A robot's joint must feel when its arm touches someone. This part carries the next link on the gear's output and strains measurably with torque, but hardly with tilt.

- Datum: the output's face. It has a 65 mm pilot bore 3 mm deep, twelve M8 threads on a 112 mm circle, and a 6.1 mm dowel hole midway between two of them.
- A fixed housing 182 mm across ends 1 mm below the datum.
- The link's seat lies 22 mm above the datum: a ring from 160 to 202 mm across in a pilot 3 mm deep, with twelve M8 threads on 180 mm that open toward the gear. A 6 mm dowel stands at the same angle as the hole.
- A cable tube 41 mm across passes through and is screwed to the far face by three M3 screws, two of which also hold a cable anchor. Seen from the link, with the axis at (0, 0) and the dowel hole 15 degrees anticlockwise from x, they stand at (24, 9), (24, -9) and (-26, 0) mm.
- Torque 1,200 N m rated, 2,000 peak; tilt 1,150 N m, and 1,950 in a braked stop.
- 600 a year.

Torque and tilt need separate paths. Six spokes, 3 mm wide at the waist and 21 mm deep, carry the tilt on edge. Between them lie six webs, 8 mm wide and 0.8 mm thick, at mid-depth. Tilt hardly strains them there, while torque shears them, so the gauges go on the webs. I expect about 420 microstrain at rated torque, to be confirmed in calibration.

Each spoke takes 1,200 / (6 x 0.073) = 2,740 N. Its bending peaks 2.5 mm from the waist, where it is 3.9 mm wide: 6 x 2,740 x 2.5 / (21 x 3.9²) = 129 MPa, and about 215 at peak torque. Tilt in a braked stop puts 1,950 / (3 x 0.073) = 8,900 N on the worst spoke, a shear of 1.5 x 8,900 / (3 x 21) = 212 MPa. Hence 42CrMo4.

The disc is turned and drilled, and the spokes are milled. The rim stands 1 mm back from the hub's face, so it clears the fixed housing by 2 mm. Its screw heads are sunk for the same reason. The hub's dowel hole is 5.99 mm for a press fit, the rim's 6.1 mm to slip over its pin.

CAD program (build123d, mm):

```python
"""Torque sensor 50. Narrow, deep spokes carry the tilting moment. Thin webs in their neutral plane shear with the torque alone:
by 420 microstrain at rated torque, and by 4 under the tilt of the stretched arm, which puts 290 MPa at most on a spoke.
The output's face, the brief's datum, lies at z = 35, and z points toward the link."""

import math
from collections import namedtuple
from dataclasses import dataclass
from build123d import *

Thread = namedtuple("Thread", "pitch core clear head key sink")
METRIC = {
    3: Thread(0.5, 2.5, 3.4, 5.5, 2.5, 6.5),
    4: Thread(0.7, 3.3, 4.5, 7, 3, 7.5),
    5: Thread(0.8, 4.2, 5.5, 8.5, 4, 9.5),
    6: Thread(1, 5, 6.6, 10, 5, 11),
    8: Thread(1.25, 6.8, 9, 13, 6, 14),
    12: Thread(1.75, 10.2, 13.5, 18, 10, 20),
    16: Thread(2, 14, 17.5, 24, 14, 26),
}
BOLTS = 12  # in each bolt circle of a joint
PIN_ANGLE = 15  # the dowel of a bolt circle lies between its first two screws
PIN_TIGHT, PIN_PLAY = 0.01, 0.1  # a hub's m6 dowel is pressed into the torque sensor, and slips into the reducer's output
SLIP = 0.06  # play of a pilot, off the shaft
LEAD_IN = 0.5
INPUT_END = 10  # the reducer's input shaft stands so far out of its back
SPRING_ROOM = 1.5  # fitted height of the wave spring
MOUNT_T = 12  # encoder mount
RING_GAP = 1.5
SHAFT_THREAD, SLEEVE_THREAD = 3.5, 3.5  # their lengths
UNDERCUT = (1.5, 0.4)  # width and depth, behind such a thread
Socket = namedtuple("Socket", "plug wide high hollow deep")
MICRO_FIT = Socket("Micro-Fit 2x2", 8.4, 10, 7.1, 6.5)
MEGA_FIT = Socket("Mega-Fit 2x2", 14.8, 15, 13.2, 11.5)  # 20 A
TRACK_PITCH, TRACK_WIDE = 3.6, 6  # from an encoder ring's master track to its nonius track, and the band that holds both


@dataclass
class Tracks:
    """The face of an encoder ring. Its chip's pole width and the number of pole pairs fix the diameter of the master track."""
    chip: str
    pole: float
    pairs: int
    nonius: int  # its nonius track, which has one pair less, lies outside (1) or inside (-1)

    def __post_init__(self):
        self.master = 2 * self.pairs * self.pole / math.pi
        self.middle = (self.master + self.nonius * TRACK_PITCH) / 2  # the radius on which the chip stands
        self.inner, self.outer = self.middle - TRACK_WIDE / 2, self.middle + TRACK_WIDE / 2


Encoders = namedtuple("Encoders", "board sleeve_r bore output motor")
ARM_ENCODERS = Encoders("Joint board", 20.5, 73, Tracks("iC-MU", 1.28, 64, -1), Tracks("iC-MU150", 1.5, 64, 1))
WRIST_ENCODERS = Encoders("Wrist joint board", 13.5, 56, Tracks("iC-MU150", 1.5, 32, 1), Tracks("iC-MU", 1.28, 64, -1))


@dataclass(eq=False)
class Drive:
    """One size of joint drive. Its axis is z, toward the output; the reducer's flange seats on z = 0."""
    size: int  # of the reducer
    gear: str
    ratio: int
    torque: tuple  # rated and peak, and the tilting moment that its output bearing takes, N m
    flange: tuple  # diameter, thickness, bolt circle
    body: tuple  # diameter, depth behind the seat
    output: tuple  # diameter, height, bolt circle
    shaft: tuple  # bore, diameter, diameter of the input end
    m: int  # screws of the three bolt circles
    pin: int  # their dowels
    seal: int  # outer diameter of the lip seal
    stator: tuple  # diameter, stack, end winding, bore, bare rim
    rotor_bore: int
    bearing: tuple  # bore, diameter, width
    housing: tuple  # diameter, circle of the tie screws, their thread, their length
    brake: tuple  # diameter, thickness, bolt circle, length of its screws
    sensor: tuple  # diameter, thickness, bolt circle of the rim, inner and outer diameter of the spokes, their width
    web: tuple  # width and thickness of the measuring webs between the spokes
    ratings: tuple  # motor and brake, N m; through the gear, a brake holds 1.5 times weight and payload, and slips under the peak
    grams: tuple  # reducer housing, output, input; stator, rotor; brake
    socket: Socket = MICRO_FIT
    encoders: Encoders = WRIST_ENCODERS

    def __post_init__(self):
        self.back = -self.body[1]
        self.rotor_front = self.back - INPUT_END - 2
        self.stack_front = self.rotor_front - 2
        self.stack_back = self.stack_front - self.stator[1]
        self.wall_front = self.stack_back - self.stator[2] - 2.5
        self.bearing_back = self.wall_front - self.bearing[2]
        self.wall_back = self.bearing_back - SPRING_ROOM - 2
        self.brake_back = self.wall_back - self.brake[1]
        self.mount_back = self.brake_back - MOUNT_T
        self.sensor_top = self.output[1] + self.sensor[1]
        self.ring_t = 2 * self.m + 2  # the cast rings that the bolt circles go into
        self.web_top = (self.output[1] + 1 + self.sensor_top + self.web[1]) / 2
        self.sleeve_r = self.encoders.sleeve_r
        self.lead_r = self.stator[0] / 2 + 2.5  # the motor's leads leave the rear wall here
        self.notched = self.lead_r - 5 < self.brake[0] / 2  # they pass through a notch in the brake
        self.notch_r = min(self.brake[0] / 2 - 8, self.lead_r - 5)
        self.motor_mouth = self.mount_back if self.notched else self.wall_back - self.socket.high
        self.socket_d = max(self.shaft[2] + 8, self.rotor_bore + 4)  # the rotor shaft's end round the reducer's input
        self.pin_long = {6: 16, 5: 12, 4: 10, 3: 8}[self.pin]
        self.bolt_long = {8: 35, 6: 25, 5: 20, 4: 16}[self.m]
        self.seat_bolt_long = {8: 35, 6: 30, 5: 25, 4: 20}[self.m]  # they take the whole depth of the cast ring
        self.rim_bolt_long = {8: 30, 6: 20, 5: 20, 4: 16}[self.m]
        self.flats, self.flats_end = self.bearing[0] - 2.4, self.wall_back - 1  # across the flats that drive the brake disc, and their shoulder
        self.ring_face = self.mount_back + RING_GAP
        self.hub_back = self.brake_back - 0.5  # the motor's encoder ring clamps the brake's hub against that shoulder
        self.shaft_thread, self.shaft_end = self.bearing[0] - 3, self.hub_back + 0.3 - UNDERCUT[0] - SHAFT_THREAD
        self.sleeve_thread, self.sleeve_end = 2 * self.sleeve_r - 1, self.ring_face - 1
        self.sleeve_shoulder = self.sleeve_end + SLEEVE_THREAD + UNDERCUT[0]
        self.gauge_x = -self.sensor[3] / 2 - 1


D50 = Drive(50, "cycloidal", 159, (1200, 2000, 2400), (220, 18, 200), (182, 48), (156, 35, 112), (50, 60, 70), 8, 6, 232, (150, 30, 7.5, 116, 3), 98,
            (60, 78, 10), (176, 163, 5, 75), (140, 19, 128, 35), (202, 22, 180, 132, 160, 3), (8, 0.8), (10.8, 12),
            (10500, 3800, 700, 1900, 720, 1500), MEGA_FIT, ARM_ENCODERS)
SLEEVE_HOLE = (3.5, 9)  # screws of sleeve and front anchor: beyond the sleeve's radius, and to each side
Holes = namedtuple("Holes", "kind d spots z depth blind", defaults=(False,))


def polar(radius, angle):
    return radius * math.cos(math.radians(angle)), radius * math.sin(math.radians(angle))


def bolt_circle(diameter, count=BOLTS, start=0):
    return [polar(diameter / 2, start + 360 * k / count) for k in range(count)]


def drilled_depth(holes):
    """How far the drill's full diameter goes in a blind hole: past the thread, or past the reamed part."""
    return holes.depth + {"tap": 3 * METRIC[holes.d].pitch if holes.d in METRIC else 0, "ream": 1}.get(holes.kind, 0)


def drill(patterns, plane=Plane.XY):
    """Cuts hole patterns into the part that is being built."""
    for holes in patterns:
        r = holes.d / 2
        outline = [(0, 0), (r, 0), (r, -holes.depth), (0, -holes.depth)]
        if holes.blind and holes.kind != "sink":
            core = METRIC[holes.d].core / 2 if holes.kind == "tap" else r
            deep = drilled_depth(holes)
            outline[3:] = [*([(core, -holes.depth), (core, -deep)] if core < r else []), (0, -deep - 0.6 * core)]
        tool = Solid.revolve(Face(Wire.make_polygon([(x, 0, z) for x, z in outline])), 360, Axis.Z)
        add([plane * Pos(x, y, holes.z) * tool for x, y in holes.spots], mode=Mode.SUBTRACT)


def chamfered(profile):
    """The corners of an outline; a third number on a point is its chamfer."""
    points = []
    for before, (x, y, *size), after in zip(profile[-1:] + profile[:-1], profile, profile[1:] + profile[:1]):
        if not size:
            points.append((x, y))
        for near in (before, after) if size else ():
            share = size[0] / math.hypot(near[0] - x, near[1] - y)
            points.append((x + (near[0] - x) * share, y + (near[1] - y) * share))
    return points


def half_section(profile):
    """The sketch of a turned shape, from its (radius, z) outline."""
    return Face(Wire.make_polygon([(r, 0, z) for r, z in chamfered(list(profile))]))


REAR = Plane((0, 0, 0), x_dir=(1, 0, 0), z_dir=(0, 0, -1))


def sleeve_spots(s):
    """Two under the front cable anchor, and one opposite."""
    x, y = s.sleeve_r + SLEEVE_HOLE[0], SLEEVE_HOLE[1]
    return [(x, y), (x, -y), (-s.sleeve_r - 5.5, 0)]


def torque_sensor_profile(s):
    face, pilot, rim, hub = s.output[1], (s.shaft[1] + 5 - SLIP) / 2, s.sensor[0] / 2 - SLIP, s.sensor[3] / 2 - 0.5
    return [(s.sleeve_r, face - 2.5, 0.3), (pilot, face - 2.5, LEAD_IN), (pilot, face), (hub, face), (hub, face + 1), (rim, face + 1, LEAD_IN),
            (rim, s.sensor_top, LEAD_IN), (s.sleeve_r, s.sensor_top, LEAD_IN)]


def torque_sensor_holes(s, tapped=False):
    """Seen from the reducer. Unless it is tapped, the rim has plain holes with sunk heads, as here."""
    top, thick, hub, rim = -s.output[1], s.sensor[1], bolt_circle(s.output[2]), bolt_circle(s.sensor[2])
    pins = [Holes("ream", s.pin + over, [polar(d / 2, -PIN_ANGLE)], top, thick) for d, over in ((s.output[2], -PIN_TIGHT), (s.sensor[2], PIN_PLAY))]
    holes = [Holes("drill", METRIC[s.m].clear, hub + ([] if tapped else rim), top, thick), *pins]
    return holes + [Holes("tap", s.m, rim, top, thick) if tapped else Holes("sink", METRIC[s.m].sink, rim, top, s.m + 1.4, True)]


def sleeve_taps(s):
    return [Holes("tap", 3, sleeve_spots(s), s.sensor_top, 8, True)]


SPOKES, WEB_ANGLE = BOLTS // 2, 360 / BOLTS  # spokes and webs lie in turn in line with the screws


def spoke_slot(s):
    """The round-ended slot between two spokes: its radius and width, and the angles from its middle to the centres of the rounds at its end and at the web's side."""
    middle, width = (s.sensor[3] + s.sensor[4]) / 4, (s.sensor[4] - s.sensor[3]) / 2
    spoke, web = (math.degrees((waist + width) / 2 / middle) for waist in (s.sensor[5], s.web[0]))
    return middle, width, WEB_ANGLE - spoke, web


s = D50
tapped = False

middle, width, far, near = spoke_slot(s)
with BuildPart() as sensor:
    revolve(half_section(torque_sensor_profile(s)), Axis.Z)
    for z, depth, arcs in ((s.web_top, s.sensor[1], [(-far, far)]), (s.web_top - s.web[1], -s.sensor[1], [(-far, far)]), (s.web_top, -s.web[1], [(-far, -near), (near, far)])):
        with BuildSketch(Plane.XY.offset(z)):
            with PolarLocations(0, SPOKES, WEB_ANGLE):
                for start, end in arcs:
                    SlotArc(Edge.make_circle(middle, start_angle=start, end_angle=end), width)
        extrude(amount=depth, dir=(0, 0, 1), mode=Mode.SUBTRACT)
    drill(torque_sensor_holes(s, tapped), REAR)
    drill(sleeve_taps(s))

result = sensor.part
```
